Close the rear of a sheet-steel filing drawer that holds two rows of hanging files. The tray's walls are 698.4 mm apart inside, up to 243 mm above its underside; above that they step in to hanging edges whose inner faces are 676.8 apart and whose tops are at 265. The tray's floor is 0.8 thick. The closure's front face stands 500 mm behind the drawer's front, and floor and walls run on 40 mm behind it. A centre divider, welded to its front face, passes it part of the files' weight: up to about 125 N. It also ties the walls together. People catch its upper edge when they pull out the last file. Everything is spot welded and then coated. The yearly number is 80,000, four per cabinet.

The free 40 mm behind the row is the place for the weld flanges. Floor and wall flanges, 18 mm wide, all point backwards, so the front face stays flat for the divider and the files.

The sheet is 0.8 mm DC01, blanked, folded and powder coated with the drawer. Its upper part is 676 mm wide and passes between the hanging edges with 0.4 mm on each side. The side flanges spread to the full 698.4 mm and stop below the step in the walls.

The upper edge stands 4 mm above the hanging edges, so the last hook meets it and can't slide off the rear. There the sheet folds 12 mm forward and is hemmed underneath, which gives hands a smooth edge and stiffens the long top. The price is 12 mm of row length at hook height.

CAD program (FreeCAD, mm):

```python
"""Drawer back."""

import math

import FreeCAD as App
import Part
from FreeCAD import Vector

T = 0.8
FLANGE = 18
TAB = 12
RELIEF = 2
FILE_SPAN, RAIL_INSET = 330, 10  # A4 hanging files (DIN 821): edges 330 apart, hooks 9 beyond them
BODY_H = 265
RIM_H = 11
STEP_H = 11
BACK_RISE = 4
HEM = 6
WALL_X = FILE_SPAN + 2 * RAIL_INSET

INNER_R, OUTER_R = T, 2 * T  # bend radii

top = BODY_H + BACK_RISE - T


def corner(x, y):
    return [Vector(x, y, 0)]


def bend(x, y, radius, start, end):
    """Start, middle and end of an arc around (x, y), angles in degrees."""
    angles = [math.radians(a) for a in (start, (start + end) / 2, end)]
    return [Vector(x + radius * math.cos(a), y + radius * math.sin(a), 0) for a in angles]


def profile(pieces):
    """Face in XY bounded by the corners and bends, with straight lines between them."""
    edges = []
    for piece, following in zip(pieces, pieces[1:] + pieces[:1]):
        if len(piece) == 3:
            edges.append(Part.Arc(*piece).toShape())
        edges.append(Part.makeLine(piece[-1], following[0]))
    return Part.Face(Part.Wire(edges))


# Wall with the hemmed tab at the top and the flange at the bottom
back_profile = profile([
    corner(HEM - TAB, top - 2 * T),
    bend(OUTER_R - TAB, top - T, INNER_R, 270, 90),
    bend(-INNER_R, top - INNER_R, INNER_R, 90, 0),
    bend(OUTER_R, T + OUTER_R, OUTER_R, 180, 270),
    corner(FLANGE, T),
    corner(FLANGE, 2 * T),
    bend(OUTER_R, T + OUTER_R, INNER_R, 270, 180),
    bend(-INNER_R, top - INNER_R, OUTER_R, 0, 90),
    bend(OUTER_R - TAB, top - T, OUTER_R, 90, 270),
    corner(HEM - TAB, top - 3 * T),
])
half_width = WALL_X - RAIL_INSET - RELIEF
# Turn the profile from XY to YZ
back_profile.Placement = App.Placement(
    Vector(-half_width, 0, 0), App.Rotation(Vector(1, 1, 1), 120)
)
back = back_profile.extrude(Vector(2 * half_width, 0, 0))

# Wall with the flanges at both sides
side = WALL_X - T
sides_profile = profile([
    corner(-side, FLANGE),
    bend(OUTER_R - side, OUTER_R, OUTER_R, 180, 270),
    bend(side - OUTER_R, OUTER_R, OUTER_R, 270, 360),
    corner(side, FLANGE),
    corner(side - T, FLANGE),
    bend(side - OUTER_R, OUTER_R, INNER_R, 360, 270),
    bend(OUTER_R - side, OUTER_R, INNER_R, 270, 180),
    corner(T - side, FLANGE),
])
sides_profile.translate(Vector(0, 0, T + RELIEF))
sides = sides_profile.extrude(Vector(0, 0, BODY_H - RIM_H - STEP_H - 2 * RELIEF))

result = back.fuse(sides).removeSplitter()
Part.show(result)
```
